Under a mower's flat deck, four blades sweep a circle of 685 mm diameter, 62 mm below the deck's underside; we need the guard round them, 200 a year. Grass must come in standing from the front and leave at the rear, while stones must be stopped at the sides. The deck is of mild steel, its side skirts stand 362 mm from the blade axis, and at the lowest cut the deck's underside is only 92 mm above the ground.

A guard that follows the blade circle leaves no pockets where wet grass packs. So this is a ring of 3 mm S235 with an outer radius of 356 mm. It clears the blade tips by 10.5 mm and the skirts by 6 mm.

It is 76 mm deep. That covers the blades' plane by 14 mm and keeps 16 mm above the ground at the lowest cut.

The front is open over 150 degrees and the rear over 80. Both openings stop 20 mm below the deck, and that strip keeps the ring in one piece and gives a continuous line to weld. The front opening rises 42 mm above the blades, so the grass is not pressed flat before it is cut. The blank is laser-cut with both openings and then rolled. Its seam falls in the rear outlet, where only the 20 mm strip has to meet.

The part in build123d (millimetres):

```python
"""Deck ring. Rolled, with its seam in the outlet at the rear. Its front is open to well above the blades, so that grass comes in standing.

z is the blade axis, and z = 0 is the ground at a cutting height of 90, 152 below the deck's underside; the front is toward -y.
"""

import math
from build123d import *

DECK_T = 4
DECK_Z = 156
RING_R, RING_T, RING_Z, MOUTH_Z, INTAKE_ANGLE, OUTLET_ANGLE, RING_SEAM = 356, 3, 76, 132, 75, 40, 0.1


def heading(degrees):
    return Vector(math.cos(math.radians(degrees)), math.sin(math.radians(degrees)))


DECK_UNDER = DECK_Z - DECK_T

with BuildPart() as p:
    for start, arc, top, wall, mode in ((90 + RING_SEAM, 360 - 2 * RING_SEAM, DECK_UNDER, RING_T, Mode.ADD), (90 - OUTLET_ANGLE, 2 * OUTLET_ANGLE, MOUTH_Z, 3 * RING_T, Mode.SUBTRACT), (270 - INTAKE_ANGLE, 2 * INTAKE_ANGLE, MOUTH_Z, 3 * RING_T, Mode.SUBTRACT)):
        with BuildSketch(Plane(origin=(0, 0, 0), x_dir=heading(start), z_dir=heading(start - 90))):
            with Locations((RING_R - RING_T / 2, RING_Z)):
                Rectangle(wall, top - RING_Z, align=(Align.CENTER, Align.MIN))
        revolve(axis=Axis.Z, revolution_arc=arc, mode=mode)

result = p.part
```
